- Carries the foam strip that seals the seam across an instrument's roof, so that wiping liquid stays out of the electronics.
- Datum: the seam's middle, on the underside of the roof; s up the slope, towards the front; d down, square to the roof.
- The roof rises towards the front at 19°. The fixed front roof starts at s 0.4. The removable rear roof ends at s -0.4 and slides on from behind. Both are steel, 1.5 mm thick and flush.
- Foam: self-adhesive, 12 mm wide, 15 mm high when free, centred on the seam; to be squeezed by about 30%.
- Side panels: inner faces 507 mm apart.
- A partition under the front roof is notched to s 23 and d 13.
- The only load is the foam's pressure.
- 300 a year.

The rear roof arrives from behind, so whatever holds the foam must hang from the front roof and be open to the rear. That gives a Z section: a flange under the front roof, a web, and a lower flange that reaches back under the seam.

The depth comes from the foam. At 12 mm overall, less the 1.5 mm sheet, 10.5 mm is left for it: (15 - 10.5) / 15 = 30% squeeze.

The lower flange starts at s -8, 2 mm behind the foam. The web stands at s 7.5, 1.5 mm ahead of the foam, and stops it when the roof's edge pushes it forward. The upper flange runs on to s 22, which gives a flat strip to weld and stays inside the partition's notch.

The lip is 502 mm long, 2.5 mm short of each side panel. It is steel DC01 like the roof it is welded to, laser-cut and bent twice, and powder-coated with the cover.

The model, in FreeCAD:

```python
"""Seam lip. x is the brief's s; y points up, so it is -d; z runs along the seam from one end of the lip."""

import FreeCAD as App
import Part
from FreeCAD import Vector

Z = Vector(0, 0, 1)
SHEET = 1.5
BEND = 3
SEAM_LIP = (-8, 7.5, 22, 12)
SEAM_HALF = 251

rear, web, front, deep = SEAM_LIP
inner = BEND - SHEET

# Centres of the two bends, one on each side of the web
upper = Vector(web + BEND, -BEND, 0)
lower = Vector(web + SHEET - BEND, BEND - deep, 0)


def line(x1, y1, x2, y2):
    return Part.makeLine(Vector(x1, y1, 0), Vector(x2, y2, 0))


section = Part.Wire([
    line(front, 0, upper.x, 0),
    Part.makeCircle(BEND, upper, Z, 90, 180),
    line(web, upper.y, web, lower.y),
    Part.makeCircle(inner, lower, Z, 270, 360),
    line(lower.x, SHEET - deep, rear, SHEET - deep),
    line(rear, SHEET - deep, rear, -deep),
    line(rear, -deep, lower.x, -deep),
    Part.makeCircle(BEND, lower, Z, 270, 360),
    line(web + SHEET, lower.y, web + SHEET, upper.y),
    Part.makeCircle(inner, upper, Z, 90, 180),
    line(upper.x, -SHEET, front, -SHEET),
    line(front, -SHEET, front, 0),
])
lip = Part.Face(section).extrude(Z * (2 * SEAM_HALF))

result = lip
Part.show(result)
```
